An owner slips a trim router of up to 3 kg into this clamp and tightens it with a key; 1,000 a year are needed. From the router's axis at the clamp's underside, the 65 mm barrel is cylindrical from 35 mm below to 45 mm above, and a flat plate stands 48.5 mm behind the axis and sends two M6 screws 14 mm forward at 24 mm to each side, 21.5 mm up. The plate's own four screws, turned from the front, have 9.5 mm heads on that face at 55 mm to each side, 6 and 30 mm up. The cutter's collet is 77 mm below the underside and takes up to 94 N sideways, 188 N front to back and 198 N upward, amid chips and vibration.

The clamp must hold a smooth barrel upright without marking it, so it grips a long stretch all round. It is 43 mm high, nearly all of the barrel above the underside, and is milled from 6061-T6 so that the bore and the back face are cut true to each other.

The bore is 65.03 mm, a sliding fit when open. A 2.5 mm slit at the front lets two M5 pinch screws close it, one near the top and one near the bottom, so the grip is even. They pass 38.5 mm ahead of the axis and leave about 3 mm of metal to the bore. Their heads sit in 10 mm counterbores on the side, where a key reaches them.

The body is 98 mm wide, which leaves 16.5 mm beside the barrel and 1.25 mm to the heads of the plate's own screws, and narrows to a 42 mm nose. The back has two M6 threads, 16 mm deep, that end short of the bore. A 1 mm chamfer at the top leads the barrel in.

CAD program (CadQuery, mm):

```python
"""Router clamp. Origin: the router's axis at the clamp's underside."""

import cadquery as cq

CLEAR = {3: 3.4, 4: 4.5, 5: 5.5, 6: 6.6}  # clearance holes, ISO 273
LEAD_IN = 0.5  # half the width of the bore's chamfer
CLAMP_BACK = 48.5
CLAMP_H = 43
CLAMP_W = 98
CLAMP_NOSE = 45
CLAMP_NOSE_W = 42
CLAMP_SHOULDER = 17
CLAMP_SLIT = 2.5
CLAMP_BORE = 65.03  # the pinch screws close it on the 65 mm barrel
CLAMP_SCREW_X = 24
CLAMP_THREAD = 16
PINCH_Y, PINCH_ZS, PINCH_SEAT, PINCH_CBORE = 38.5, (10, 33), 13, 10
SIDES = (-1, 1)

half, nose = CLAMP_W / 2, CLAMP_NOSE_W / 2
clamp_outline = [
    (-nose, -CLAMP_NOSE),
    (nose, -CLAMP_NOSE),
    (half, -CLAMP_SHOULDER),
    (half, CLAMP_BACK),
    (-half, CLAMP_BACK),
    (-half, -CLAMP_SHOULDER),
]
screws = [(CLAMP_H / 2, s * CLAMP_SCREW_X) for s in SIDES]
pinches = [(-PINCH_Y, z) for z in PINCH_ZS]

clamp = (
    cq.Workplane("XY")
    .polyline(clamp_outline)
    .close()
    .extrude(CLAMP_H)
    .edges("|Z")
    .fillet(2)
    .faces(">Z")
    .workplane(origin=(0, 0, CLAMP_H))
    .cskHole(CLAMP_BORE, CLAMP_BORE + 4 * LEAD_IN, 90)
)
clamp = (
    clamp.copyWorkplane(cq.Workplane("ZX", origin=(0, CLAMP_BACK, 0)))
    .pushPoints(screws)
    .hole(6, CLAMP_THREAD)
    .pushPoints(screws)
    .hole(5, CLAMP_THREAD + 3)
)
clamp = (
    clamp.copyWorkplane(cq.Workplane("YZ", origin=(CLAMP_W / 2, 0, 0)))
    .pushPoints(pinches)
    .cboreHole(CLEAR[5], PINCH_CBORE, CLAMP_W / 2 - PINCH_SEAT, CLAMP_W / 2)
    .pushPoints(pinches)
    .hole(5, CLAMP_W / 2 + PINCH_SEAT + 1)
    .pushPoints(pinches)
    .hole(4.2, CLAMP_W / 2 + PINCH_SEAT + 4)
)
slit = (
    cq.Workplane("XY")
    .box(CLAMP_SLIT, CLAMP_NOSE, CLAMP_H, centered=(True, False, False))
    .translate((0, -CLAMP_NOSE, 0))
)

result = clamp.cut(slit)
```
